On a motorcycle centre stand, a 14 mm steel bar serves as foot lever and stands out from a 22 mm steel leg. Their joint needs support on the upper side. The datum is the corner where the two surfaces meet; the angle between them there is 92.6 degrees. A weld bead runs round the lever's end, through that corner. From the datum the lever is straight for 80 mm, and the leg for more.

A boot at the lever's tip tries to open this corner. The bar then carries 90 N·m of bending at the datum, falling by 0.7 N·m for each millimetre outward, and 44 N·m of twist throughout. The bar yields at 355 MPa. The part is exposed to salt and knocks, needs a bright finish, and is wanted 20,000 times a year.

Unsupported, the bar would reach about 360 MPa at the corner, just over its yield. A triangular plate moves the critical section outward. Each side is 49 mm long, and after the 3 mm tip rounding it touches out to about 41 mm from the corner. There the bending is down to 61 N·m and the combined stress to 265 MPa.

The boot opens the corner, so the plate works in tension and can't buckle. That allows 2.5 mm S355, blanked from strip.

The inner corner is clipped 12 mm along each side, to clear the lever's weld bead. Round corners leave no sharp points for the plating to build up on. Short welds join the plate to lever and leg.

CAD program (OpenSCAD, mm):

```openscad
// Gusset. Origin in the corner between leg and lever, x midway between them.

$fn = 96;

PLATE = 2.5;  // thickness of the gusset
LEG_X = 18;
SPLAY = 20;
KNEE_Y = 75;
KNEE_DROP = 23.5;
SOLE_Y = 246;
LEVER_LEAN = 22;  // outward
LEVER_RAKE = 5;   // toward the pivot
GUSSET_SIDE = 49;
GUSSET_CLIP = 12;
GUSSET_R = 3;

// The point of a leg's centre line that lies y from the pivot.
function leg_axis(side, y) =
    [side * (LEG_X + y * tan(SPLAY)), -y, -KNEE_DROP * min(y / KNEE_Y, 1)];

function unit(v) = v / norm(v);

// The direction of a leg below its knee.
function shin(side) = unit(leg_axis(side, SOLE_Y) - leg_axis(side, KNEE_Y));

STEM = [
    -sin(LEVER_LEAN) * cos(LEVER_RAKE),
    sin(LEVER_RAKE),
    cos(LEVER_LEAN) * cos(LEVER_RAKE)
];
GUSSET_HALF = acos(STEM * -shin(-1)) / 2;

// A pair of round corners centred at x, tangent to the two sloping sides.
module corners(x, r) {
    for (way = [-1, 1])
        translate([x, way * (x * tan(GUSSET_HALF) - r / cos(GUSSET_HALF))])
            circle(r = r);
}

module gusset() {
    linear_extrude(height = PLATE, center = true)
        hull() {
            corners(GUSSET_SIDE * cos(GUSSET_HALF) - GUSSET_R, GUSSET_R);
            corners(GUSSET_CLIP * cos(GUSSET_HALF) + PLATE, PLATE);
        }
}

gusset();
```
